A flexible conduit brings air and signals to a robot gripper. It slides through a guide beside the gripper, and this part carries that guide and some cable fittings. Datum: the first of two screws in the gripper's rail, x to the right, z up.

- Rail: flat upright face, with M6 screws coming through it at (0, 0) and (25, 0). The deck's surface is at z = −11.
- Conduit guide: held by one M6 screw from behind, at (−48, 91). The conduit's middle lies 31 mm from the face that the guide sits on.
- Two M16 × 1.5 cable glands, at (−56, 114) and (−56, 138).
- A cable tie mount with two M4 screws, at (−67, 169) and (−45, 169).
- The conduit drags on its guide with up to 50 N in any direction.
- No loose nuts, for they could fall into the stack.
- 200 a year.

All fittings and both rail screws lie in parallel planes, so one flat plate can hold them without a bend. It rises from a foot on the rail, crosses to the left and runs up as a 38 mm wide strip.

Because loose nuts are ruled out, the plate itself is tapped. That sets its thickness: 8 mm gives the M16 × 1.5 glands all four turns of their thread and the M6 rail screws more than one diameter. Only the guide has a plain 6.6 mm hole, as its screw comes from behind into the guide.

The narrowest place is the slanting neck above the foot, about 14 mm wide. It bears most at its lower end, where it is 15 mm wide. From there the conduit's 50 N acts 62 mm along the plate and 35 mm off its middle, so some 71 mm away, and bends it flatwise with up to 3.6 N·m, or about 22 MPa. 6061-T6 yields only at some 240 MPa.

I use 6061-T6, laser-cut and then tapped. The core holes for M4 and M6 are drilled, for at 3.3 and 5 mm they are too small to laser cleanly in 8 mm plate. All corners are rounded by 4 mm, and the sharp edges that the laser leaves round both faces, which the model doesn't show broken, are broken by 0.5 mm, so that hoses don't chafe. Steel would be thinner, but then the threads would need welded nuts.

The model, in CadQuery:

```python
"""Conduit bracket, drawn flat: y here is the brief's z, and the origin is the middle of the gripper's flange, so that the first rail screw is at (-226, -335)."""

import cadquery as cq

CLEAR = {6: 6.6}

DECK_Z = -346
RAIL_BOLT_Z = DECK_Z + 11
BRACKET_BOLTS = (-226, -201)
BRACKET_T, BRACKET_X, CLIP_Z = 8, -282, -166
BRACKET_THREADS = [(x, RAIL_BOLT_Z) for x in BRACKET_BOLTS]
CLIP_THREADS = [(BRACKET_X - 11, CLIP_Z), (BRACKET_X + 11, CLIP_Z)]
SOCKET_THREADS = [(BRACKET_X, -197), (BRACKET_X, -221)]  # two spare cable entries
BRACKET_GUIDE_HOLE = (BRACKET_X + 8, -244)

left, right = BRACKET_X - 19, BRACKET_X + 19
bracket = (
    cq.Workplane("XY")
    .polyline([(-236, DECK_Z), (-191, DECK_Z), (-191, -318), (right, -246), (right, CLIP_Z + 14), (left, CLIP_Z + 14), (left, -262), (-280, -282), (-246, -282), (-236, -294)])
    .close()
    .extrude(BRACKET_T)
    .edges("|Z")
    .fillet(4)
    .faces(">Z")
    .workplane(origin=(0, 0, BRACKET_T))
    .pushPoints(BRACKET_THREADS)
    .hole(6)
    .pushPoints(CLIP_THREADS)
    .hole(4)
    .pushPoints(SOCKET_THREADS)
    .hole(16)
    .pushPoints([BRACKET_GUIDE_HOLE])
    .hole(CLEAR[6])
)

result = bracket
```
